The part divides a pool cleaner's pump from its dry motor room, at 3 m depth. Datum, in mm: its dry face, on the shaft's axis.
Above lies a 147 heat-sink disc shedding 6.5 W, with a 13 centring bore, free to 6.5, a 5.4 through hole at (30, −30) for the plate's sprue stub, and 7.9 pockets, 8 deep, at (±52, −17) and (±45, 31) for 2.9 screws ending at 1.5. The shell's 157.5 seat, at 2.4 to 5.6, takes a 153 x 2.5 O-ring. Six 3.5 screws pass at 69 radius (0, 42, 138, 180, 240, 300°), each with a 4 x 1.5 O-ring. The 3.175 shaft has a 9.525 x 3.175 seal.
Below, the 154.7 pump housing ends at −3, its 21.8 outlet 31 left at the rear (90°). A paddle hinges on a 5 crosswise pin at left, 8 forward, at −12; its barrel starts 89.3 out and swings 30° forward to 35° back. Yearly: 50,000.

Polycarbonate is moulded here because the plate holds a seal and a pressed pin for years, and creeps less than ABS. The web is 3 mm thick and leans on the disc above, so pressure can't bow it far. Heat crosses it with 6.5 × 0.003 / (0.2 × 0.017) = 6 K.

The seal's housing is also the pilot in the disc. It is 12.7 mm across, and six crush ribs at 13.08 mm take up moulding scatter in the 13 mm bore, so seal and shaft stay concentric.

A land of 153.6 mm leaves 1.95 mm for the main O-ring, a squeeze of 22%. Recesses 1.15 mm deep squeeze the small ones by 23%. Four pillars take the disc's screws in blind holes, so these can't leak.

Below, a skirt centres the pump housing, with a gap and a roof for the outlet. At the left a lug holds the paddle's pin. Two dogs on its end, 57.5° each, limit the swing to 65°.

The part in build123d (millimetres):

```python
"""Rim plate. The brief's datum, the dry face, lies at z = 189; x runs to the right and y to the rear."""

import math
from build123d import *

DRAFT = 1
HEAD_COVE = 1.25
SIDES = (1, -1)
SPRUE_D = 4.4
PUMP_TOP = 186
RIM_Z = (179, 189)
HEAD_R = 81
HEAD_SCREW_R, HEAD_SCREWS = 69, (-60, 0, 42)
NOZZLE_X, NOZZLE_W, NOZZLE_Y = -31, 17, 81
SEAL_D, SEAL_H, SEAL_TOP, PILOT_D = 9.525, 3.175, 195.3, 13  # 3/8 x 1/8 inch shaft seal; its housing and the motor's boss share one bore
SEAL_Z = SEAL_TOP - SEAL_H
ORING_R = 77.75
GROOVE_Z = (191.4, 194.6)
LAND_R, SEAT_R = ORING_R - 0.95, ORING_R + 1  # these squeeze the O-ring by 22%
MOUNT_Z = 197
RIM_SPRUE_AT = (30, -30)
MOUNT_SCREWS = [(s * x, y) for x, y in ((52, -17), (45, 31)) for s in SIDES]
PADDLE_Y, PADDLE_Z, PADDLE_LEAN, PADDLE_SWING = -8, 177, 30, 65
BARREL = (89.3, 113)
BARREL_D, PADDLE_PIN_D = 13, 5


def slope(degrees):
    return math.tan(math.radians(degrees))


def polar(radius, degrees):
    return radius * math.cos(math.radians(degrees)), radius * math.sin(math.radians(degrees))


def outline(corners, grow=0):
    """A closed wire through corners (u, v) or (u, v, radius), moved outward by grow."""
    spots = [Vector(c[0], c[1]) for c in corners]
    hand = math.copysign(1, sum(a.cross(b).Z for a, b in zip(spots, spots[1:] + spots[:1])))
    bends = []
    for before, spot, after, corner in zip(spots[-1:] + spots, spots, spots[1:] + spots[:1], corners):
        a, b = (spot - before).normalized(), (after - spot).normalized()
        spot += Vector(a.Y + b.Y, -a.X - b.X) * (hand * grow / (1 + a.dot(b)))
        radius = max(corner[2] + grow * math.copysign(1, a.cross(b).Z * hand), 0.3) if corner[2:] else 0
        back = radius * slope(a.get_angle(b) / 2)
        bends.append((spot - a * back, a, spot + b * back))
    edges = []
    for (start, way, end), following in zip(bends, bends[1:] + bends[:1]):
        edges += [Edge.make_tangent_arc(start, way, end)] if start != end else []
        edges.append(Edge.make_line(end, following[0]))
    return Wire(edges)


def rect(width, length, radius=0, at=(0, 0)):
    return [(at[0] + u * width / 2, at[1] + v * length / 2, radius)[:3 if radius else 2] for u, v in ((-1, -1), (1, -1), (1, 1), (-1, 1))]


def prism(corners, start, end, draft=0, grow=0, on=Plane.XY):
    """The outline extruded from start to end along the plane's normal; with draft it narrows on the way."""
    first = on.offset(start) * outline(corners, grow)
    if not draft:
        return Solid.extrude(Face(first), on.z_dir * (end - start))
    return Solid.make_loft([first, on.offset(end) * outline(corners, grow - abs(end - start) * slope(draft))], ruled=True)


def post(at, d, start, end, draft=0, on=Plane.XY):
    """A round post of diameter d at start, which narrows by draft toward end."""
    foot, tall = Plane(on.from_local_coords((*at, start)), z_dir=on.z_dir * (end - start)), abs(end - start)
    return Solid.make_cone(d / 2, d / 2 - tall * slope(draft), tall, foot) if draft else Solid.make_cylinder(d / 2, tall, foot)


def spun(corners, grow=0, angle=360):
    """The section (radius, z) revolved about z."""
    return Solid.revolve(Face(Plane.XZ * outline(corners, grow)), angle, Axis.Z)


def cut(*tools):
    add(list(tools), mode=Mode.SUBTRACT)


def head_screws():
    return [(s * x, y) for angle in HEAD_SCREWS for x, y in [polar(HEAD_SCREW_R, angle)] for s in SIDES]


PADDLE_AT = Location(Plane((0, PADDLE_Y, PADDLE_Z), x_dir=(-1, 0, 0), z_dir=(0, *polar(1, PADDLE_LEAN))))
DOG = (180 - PADDLE_SWING) / 2  # degrees that each of the two dogs of lug and paddle spans


def sector(start, angle, u0, u1, r0, r1):
    """Part of a ring about the paddle's hinge; angles run from the blade toward its rear."""
    return Solid.revolve(Face(outline([(u0, r0), (u1, r0), (u1, r1), (u0, r1)])), angle, Axis.X).rotate(Axis.X, start)


# Closes the dry room. A shoulder centres the shell and carries the 153 x 2.5 O-ring; the housing of the shaft seal is the motor mount's pilot
(low, top), (ring, step), pilot, crest = RIM_Z, GROOVE_Z, PILOT_D / 2 - 0.15, PILOT_D / 2 + 0.04
with BuildPart() as plate:
    add(spun([(3, PUMP_TOP), (77.6, PUMP_TOP, HEAD_COVE), (77.8, low), (HEAD_R - 0.3, low, 1), (HEAD_R - 0.5, top), (SEAT_R - 0.15, top), (SEAT_R - 0.2, ring), (LAND_R + 0.02, ring), (LAND_R - 0.02, step),
              (LAND_R - 0.4, step + 0.5), (LAND_R - 1.9, step + 0.5), (LAND_R - 2, top, 1), (pilot, top), (pilot, SEAL_TOP - 0.4), (pilot - 0.4, SEAL_TOP),
              (SEAL_D / 2 + 0.3, SEAL_TOP), (SEAL_D / 2, SEAL_TOP - 0.5), (SEAL_D / 2, SEAL_Z), (2.9, SEAL_Z)]))
    # six crush ribs take up the moulding's scatter, so that the pilot has no play in the reamed bore
    rib = spun([(pilot - 0.5, top - 0.5), (crest, top - 0.5), (crest, SEAL_TOP - 1.8), (pilot - 0.1, SEAL_TOP - 0.8), (pilot - 0.5, SEAL_TOP - 0.8)], angle=12)
    add([rib.rotate(Axis.Z, 60 * k + 24) for k in range(6)])
    add([prism(rect(NOZZLE_W + 11, 28, 2, (NOZZLE_X, NOZZLE_Y - 14)), low, top, DRAFT) - post((0, 0), 156, 170, 195),  # roof of the nozzle
         *(post(at, 7, top - 1, MOUNT_Z, DRAFT) for at in MOUNT_SCREWS), post(RIM_SPRUE_AT, SPRUE_D, top - 1, MOUNT_Z, DRAFT),
         PADDLE_AT * post((0, 0), BARREL_D + 0.3, 70, BARREL[0] - 0.3, DRAFT / 2, Plane.YZ) - post((0, 0), 155.8, 165, 195),  # lug of the paddle
         *(PADDLE_AT * sector(turn - DOG / 2 + PADDLE_SWING / 2, DOG, BARREL[0] - 1, BARREL[0] + 2.6, 3.2, BARREL_D / 2 - 0.1) for turn in (0, 180))])
    cut(prism(rect(NOZZLE_W + 5.8, 40, 0, (NOZZLE_X, NOZZLE_Y - 15)), PUMP_TOP, low - 1, -DRAFT), *(post(at, 2.4, MOUNT_Z + 1, top + 0.4) for at in MOUNT_SCREWS),
        *(post(at, 3.8, 180, 195) for at in head_screws()), *(post(at, 7.6, top - 1.15, top + 1) for at in head_screws()),
        PADDLE_AT * post((0, 0), PADDLE_PIN_D - 0.03, 79.4, 95, on=Plane.YZ))

result = plate.part
```
